- Removable cover for the rear of a robot's wrist joint, 96 mm across, in halls that are hosed down (IP65) and where people brush against the arm.
- Datum: the joint axis z, with z = 0 on the axis of the side port; x points to the port.
- Housing rim: a plane through z = 35 on the axis, rising 21° toward x.
- Between rim and cover lies a ring of soft foam, 3 mm thick when free and 96.2 mm across, which seals when squeezed by a third.
- Four threaded M2.5 metal pillars stand at radius 42, at 45° to x; their tops are at z = 65 on the port side and z = 57 on the far side.
- Each takes an M2.5 socket head screw with a nylon sealing washer, 6 mm across and 0.5 mm thick, under its head.
- Cable loops inside rise to about z = 60.
- 1,800 a year, opened at each service.

1,800 a year pays for a mould, and PC-ABS takes knocks. The wall is 2.4 mm in the top and 2.5 to 2.8 mm, thicker upward, in the side, with 0.7° of draft outside and 1.1° inside so that it leaves cavity and core.

Foam must not decide how far the screws pull. Four bosses with 2.5 mm floors therefore land on the metal pillars. That leaves 0.8 mm between rim and cap, and with a rebate 1.2 mm deep the foam is held at 2 of its 3 mm, as long as the screws don't crush the floors. A pillar's top, 4.5 mm across its flats, bears on about 11 mm² of plastic. At 0.1 N m a screw pulls with some 200 N and presses it with 18 MPa, which it bears; turned hard, a screw pulls with over 1 kN, or 90 MPa, which it doesn't. So the screws are tightened to 0.1 N m.

The foam is slightly wider than the housing, so the cap's foot swells into a bead, 1.4 mm proud, which leaves 1.2 mm of wall round the rebate.

The top is a shallow dome, tilted 7.5° up toward the port. At the middle it is 72 mm high outside and 69.6 inside, clear of the cable loops. The screws sit in recesses that run out through the cap's edge, so a key gets in easily and water drains. The holes lie inside the foam ring, so a nylon washer under each screw's head keeps water out of them.

CAD program (CadQuery, mm):

```python
"""Wrist cap."""

import math
import cadquery as cq

CLEARANCE = {2: 2.4, 2.5: 2.9, 3: 3.4, 4: 4.5, 5: 5.5, 6: 6.6, 10: 11}

r, rim = 48, 35
cap_top, cap_dome, cap_edge = 72, 3, 9
cap_circle, cap_screws, cap_screw, cap_recess, cap_sink = 84, 4, 2.5, 7, 6

SLANT, CAP_TILT = 21, 7.5  # of a housing's rim and of its cap's top
CAP_WALL, CAP_DRAFT, CORE_DRAFT, BEAD, BEAD_HEIGHT, CAP_FLOOR = 2.4, 0.7, 1.1, 1.4, 3, 2.5
GASKET_GAP = 0.8
REBATE = 1.2


def sin(a):
    return math.sin(math.radians(a))


def cos(a):
    return math.cos(math.radians(a))


def tan(a):
    return math.tan(math.radians(a))


def rim_plane(lift=0):
    return cq.Plane(origin=(0, 0, rim + lift), xDir=(cos(SLANT), 0, sin(SLANT)), normal=(-sin(SLANT), 0, cos(SLANT)))


def cap_height(x, y):
    """The top of a cap: a shallow dome, tilted up toward the port."""
    radius = r**2 / (2 * cap_dome)
    return cap_top - radius * cos(CAP_TILT) + math.sqrt(radius**2 - (x - radius * sin(CAP_TILT)) ** 2 - y**2)


def cap_posts():
    """For each cap screw: its angle and the height of its seat in the cap."""
    posts = []
    for i in range(cap_screws):
        angle = 360 * (i + 0.5) / cap_screws
        x, y = round(cap_circle / 2 * cos(angle), 3), round(cap_circle / 2 * sin(angle), 3)
        seat = round(2 * (cap_height(x, y) - cap_sink)) / 2
        posts.append((angle, seat))
    return posts


def cap_body(inset):
    """A cap's drafted wall and domed top as one solid, inset from the outside; it runs on below the rim."""
    low, radius = rim - r * tan(SLANT) - 10, r**2 / (2 * cap_dome)
    height = cap_top + 30 - low
    foot = r + 0.3 - inset
    draft = CORE_DRAFT if inset else CAP_DRAFT
    wall = cq.Solid.makeCone(foot, foot - height * tan(draft), height, cq.Vector(0, 0, low))
    dome = cq.Workplane(
        "XZ", origin=(radius * sin(CAP_TILT), 0, cap_top - radius * cos(CAP_TILT))
    ).sphere(radius - inset)
    return cq.Workplane(obj=wall).intersect(dome).faces("%SPHERE").edges().fillet(cap_edge - inset)


def cap_seats(drop=0):
    return [
        cq.Location((0, 0, 0), (0, 0, 1), angle) * cq.Location((cap_circle / 2, 0, seat - drop))
        for angle, seat in cap_posts()
    ]


CAP_LIFT = GASKET_GAP / cos(SLANT)


def keyhole(width, draft):
    """A drafted bar with a round end that runs outward: a screw's recess in a cap's edge, or the boss under it."""
    return (
        cq.Workplane("XY")
        .moveTo(0, -width / 2)
        .lineTo(16, -width / 2)
        .lineTo(16, width / 2)
        .lineTo(0, width / 2)
        .threePointArc((-width / 2, 0), (0, -width / 2))
        .close()
        .extrude(22, taper=-draft)
    )


def cap_outside():
    """What the mould's cavity forms: wall, top, bead, screw recesses and holes."""
    above_rim = cq.Workplane(rim_plane(CAP_LIFT + 1)).rect(200, 200).extrude(100)
    sections = [
        cq.Workplane(rim_plane(CAP_LIFT + lift)).ellipse(radius / cos(SLANT), radius).val()
        for radius, lift in ((r + BEAD, 0), (r + BEAD - 0.04, BEAD_HEIGHT - 0.5), (r - 1.2, BEAD_HEIGHT + 1.5))
    ]
    bead = cq.Workplane(obj=cq.Solid.makeLoft(sections, True))
    body = cap_body(0).intersect(above_rim).union(bead)

    recess = keyhole(cap_recess - 0.5, 1.2).val()
    hole = cq.Workplane("XY").circle(CLEARANCE[cap_screw] / 2).extrude(-CAP_FLOOR).val()
    for seat in cap_seats():
        body = body.cut(cq.Workplane(obj=recess.moved(seat)))
        body = body.cut(cq.Workplane(obj=hole.moved(seat)))
    return body


def cap_room():
    """What the mould's core forms: the gasket's rebate and the inside, less the screw bosses, which join the wall."""
    below_rebate = cq.Workplane(rim_plane(CAP_LIFT + REBATE / cos(SLANT))).rect(200, 200).extrude(-100)
    room = (
        cq.Workplane("XY", origin=(0, 0, rim))
        .cylinder(2 * r, gasket_radius + 0.1)
        .intersect(below_rebate)
        .union(cap_body(CAP_WALL))
    )
    boss = keyhole(cap_recess + 3, 1.5).val()
    for seat in cap_seats(CAP_FLOOR):
        room = room.cut(cq.Workplane(obj=boss.moved(seat)))
    return room


gasket_radius = r + 0.1

result = cap_outside().cut(cap_room())
```
